- Sleeve on the motor shaft of a wafer dryer. It gives the shaft seal a running surface and sets the distance of the rotor's hub.
- Distances run from the shaft's shoulder towards the rotor. The shaft is 18.98 mm across, its shoulder 25 mm.
- The hub's end face lies at 28 mm and is clamped towards the shoulder by a screw in the shaft's end. An O-ring in it, between 27.8 and 32 mm diameter, seals against the sleeve.
- A seal for a 35 mm shaft touches at 12 to 13 mm; its PTFE lip runs dry.
- The housing's bore is 35.8 mm from 21 to 27 mm. Purge gas flows out through this gap.
- The sleeve enters the seal from the motor's side, together with the shaft.
- Up to 3,000 rpm, in nitrogen that may be damp. No rust.
- Output: 150 a year.

A dry lip rubs here at π × 0.035 m × 50 /s = 5.5 m/s, so the surface must be hard and smooth and still not rust. 17-4PH is a compromise: it reaches about 44 HRC, where seal catalogues ask for 55 HRC above 4 m/s, so its wear is to be tested. The sleeve is turned with stock, age-hardened, then ground inside, outside and on its cone.

- **Outside:** 35 mm for the seal. In the housing's 35.8 mm bore it leaves a gap of 0.4 mm for the purge gas, until the cone starts at 24 mm.
- **Length:** 28 mm, from the shaft's shoulder to the hub.
- **Cone:** over the last 4 mm the outside falls to 32.6 mm. This end enters the seal first and spreads the lip gently, where a square edge could cut it.
- **End face:** the cone stops at 32.6 mm because the hub's O-ring needs a flat face out to 32 mm.
- **Bore:** 19 mm, with a 0.6 mm chamfer at the shoulder's end only, to clear the corner of the shaft.
- **No keyway:** the sleeve is clamped between shoulder and hub and turns with them.

CAD program (OpenSCAD, mm):

```openscad
// Shaft spacer.
// Hardened and ground, as the seal's lip runs on it. It goes in on the motor's
// shaft, cone first, the way that the lip points.

$fn = 96;

EASE = 0.6;
MOTOR_FACE = 200;
BOWL_BACK = 232;
SHAFT_D = 19;

HUB_START = BOWL_BACK;
SPACER_START = MOTOR_FACE + 4;
SPACER_R = 17.5;
SPACER_CONE = [1.2, 4];  // drop, lead

module shaft_spacer() {
    length = HUB_START - SPACER_START;
    bore = SHAFT_D / 2;
    drop = SPACER_CONE[0];
    lead = SPACER_CONE[1];

    rotate_extrude()
        polygon([
            [bore + EASE, 0],
            [SPACER_R, 0],
            [SPACER_R, length - lead],
            [SPACER_R - drop, length],
            [bore, length],
            [bore, EASE]
        ]);
}

shaft_spacer();
```
